A hand winch raises the bed of our press through a worm and wheel. The steel worm lies level and needs a bearing at each end: 1,200 a year, preferably one shape for both ends.

From the worm's axis:
- **Worm:** journals of 11.95 mm, and shoulders of 18 mm diameter that face the bearings, 39.8 mm apart. Allow 0.1 mm of end play at each.
- **Winch frame:** a 4 mm upright cheek, its near face 15 mm behind the axis. At each bearing it has two 5.5 mm holes, 7 mm above and below the axis and 27 mm from the worm's middle.
- **Wheel:** its axis runs front to rear, 44.1 mm below and midway between the bearings; its teeth reach a radius of 34.1 mm.
- **Drum:** its flange turns 13 mm in front of the axis.

Lifting 800 N on a drum radius of 31 mm pushes the worm endways with 772 N. It turns slowly, by hand, in dust, and is greased or oiled now and then.

Slow turning, a steel journal and scarce lubricant suit a plain bronze bearing, so each is a small block of CuSn12, milled from flat bar with its bore reamed.

- **Thrust:** the block's side takes it directly from the worm's shoulder. 772 N on a ring from 13 to 18 mm is 6 MPa, so no separate washer is needed.
- **Width:** 14 mm. The thrust acts 15 mm from the foot and tries to tip the block. Its screws resist at 7 mm from the edge, with 772 x 15/7/2 = 827 N each, which two M5 carry easily.
- **Height:** 24 mm. The lower inner corner then clears the wheel's teeth by 3.7 mm.
- **Front:** it ends 11 mm before the axis, 2 mm short of the drum's flange, with corners rounded to 8 mm.
- **Oil:** a 3 mm hole leads from the top into the bore.

The block is symmetrical about the middle of its width, so the same piece fits both ends.

CAD program (CadQuery, mm):

```python
"""Worm bearing, from the worm's axis: z runs along the worm, y up and x back to the cheek."""

import cadquery as cq

WINCH_HALF = 50
WORM_Y = 35
JOURNAL_D = 12
WORM_BEARING_W = 14
WORM_SCREW = 7
SIDES = (-1, 1)

sole = WINCH_HALF - WORM_Y
part = (
    cq.Workplane("XY", origin=(-11, 0, 0))
    .box(sole + 11, 24, WORM_BEARING_W, centered=(False, True, True))
    .edges("|Z and <X")
    .fillet(8)
    .faces(">Z")
    .workplane(origin=(0, 0, 0))
    .hole(JOURNAL_D)
    .edges("%CIRCLE")
    .edges(cq.selectors.RadiusNthSelector(0))
    .chamfer(0.5)
)

screws = (
    cq.Workplane("YZ", origin=(sole, 0, 0))
    .pushPoints([(side * WORM_SCREW, 0) for side in SIDES])
    .circle(5 / 2)
    .extrude(-9)
)
oil_hole = cq.Workplane("XZ", origin=(0, 12, 0)).circle(3 / 2).extrude(12)

result = part.cut(screws).cut(oil_hole)
```
